A robot's tool flange and the adapter plate bolted to it both have a round recess, so neither centres the other. A loose part between them has to do it.

- Flange recess: 100 mm H7, 8 mm deep, nickel-plated steel.
- Adapter recess: 100 mm, 10 mm deep, aluminium.
- The two faces must meet fully when bolted.
- When the adapter is taken off, the part must stay in the adapter and leave the flange by hand.
- Bolts carry the load; this part only sets the centre.
- Water creeps into the joint, and the adapter may stay on for a year.
- 40 a year.

One ring with two fits does the job. Its upper 10 mm is 100.08 mm across and is pressed to the bottom of the adapter's recess, where it stays. Its lower 7 mm is 99.94 mm across and slides into the flange. It ends 1 mm above the flange's floor, so the two faces meet before the ring can touch.

Rust would lock the sliding half in place, so the ring is stainless steel 304, passivated. It is turned from tube, which wastes little metal, and both diameters can be cut in one chucking so that they run true to each other.

The bore is 92 mm, which leaves a wall of 4 mm. That is enough for a part that carries no load. The outer edges at both ends are broken by 0.5 mm, so that it starts easily.

CAD program (OpenSCAD, mm):

```openscad
// Centring ring.

$fn = 360;

SLIP = 0.06;
TIGHT = 0.02;

TOOL_PILOT = 100;      // ISO 9409-1-160-11-M12
BORE = 92;
BOTTOM = -7;
TOP = 10;
EDGE = 0.5;

slip_r = (TOOL_PILOT - SLIP) / 2;
tight_r = (TOOL_PILOT + 4 * TIGHT) / 2;
bore_r = BORE / 2;

// Half the section of a turned piece, with its free edges broken.
module lathe_section() {
    polygon([
        [slip_r - EDGE, BOTTOM],
        [slip_r, BOTTOM + EDGE],
        [slip_r, 0],
        [tight_r, 0],
        [tight_r, TOP - EDGE],
        [tight_r - EDGE, TOP],
        [bore_r + EDGE, TOP],
        [bore_r, TOP - EDGE],
        [bore_r, BOTTOM + EDGE],
        [bore_r + EDGE, BOTTOM]
    ]);
}

rotate_extrude() lathe_section();
```
